Cooling air enters a hand tool through a slotted grille, right above a circuit board at 110 V. We want a barrier between the two, so that a wire poked straight in through the grille can't touch the board, while the air still gets past.

Origin: the front one of two plastic bosses. x runs rearward, y sideways. The bosses are 6.2 across, at x 0 and 42 on the centreline, with pilot holes for 2.9 mm tapping screws. They hang from the roof, which is about 10 mm above their faces on the centreline and 7 mm toward the sides. The board lies 16 mm below those faces.

The grille's openings run from x −11 to −4, up to 18.5 wide, and from x 6 to 37, 19.6 wide. A round post, 6.4 across, passes down at x 29, y 13.5. Two more of that size stand at x −6, y ±17, each joined to its side wall by a rib. In front, a cross wall 25 mm wide reaches back to x −11.2. The side walls stand about 20 mm from the centreline. We build 5,000 tools a year.

All this part does is stand in the way, so a flat sheet is enough. I use 0.5 mm flame-retardant polycarbonate, which insulates and is die cut with outline and holes in one stroke. No mould is needed.

It is 58 mm long and 27 mm wide. That covers the grille with 3.7 mm to spare on each side, except at the notch, and 10 mm at the rear. The front edge is level with the first slot.

Making it wider would choke the air. As it is, the air spreads in the 7 to 10 mm under the roof and goes down past both long edges, where more than 6 mm stay open to the walls, except at the three posts.

Two 3.2 mm holes take the screws into the bosses. A notch 7 mm wide and 3.5 mm deep in one long edge clears the post at x 29 by 0.3 mm. The two posts at x −6 clear the long edges by 0.3 mm too, and the cross wall clears the front edge by 0.2 mm, so the sheet can't grow there. The corners are rounded 1 mm.

CAD program (build123d, mm):

```python
"""Board shield. Here x is counted from the tip of the tool's nose, so the front boss, the brief's origin, lies at x 176.
The underside lies on z = 0, and the top face meets the bosses."""

from build123d import *

WHEEL_X = 205
SHIELD_X = 165
SHIELD_END = 223
SHIELD_W = 27
SHIELD_T = 0.5
SHIELD_SCREWS = ((176, 0), (218, 0))
BOARD_HOLE, BOARD_CORNER = 3.2, 1
SHIELD_OUTLINE = [(SHIELD_X, -SHIELD_W / 2), (SHIELD_END, -SHIELD_W / 2), (SHIELD_END, SHIELD_W / 2),
                  *[(WHEEL_X + x, SHIELD_W / 2 - y) for x, y in ((3.5, 0), (3.5, 3.5), (-3.5, 3.5), (-3.5, 0))], (SHIELD_X, SHIELD_W / 2)]  # notched round the post at WHEEL_X
corners = SHIELD_OUTLINE
holes = SHIELD_SCREWS
thick = SHIELD_T

with BuildPart() as body:
    with BuildSketch() as outline:
        Polygon(*corners, align=None)
        fillet(outline.vertices(), BOARD_CORNER)
        with Locations(*holes):
            Circle(BOARD_HOLE / 2, mode=Mode.SUBTRACT)
    extrude(amount=thick)

result = body.part
```
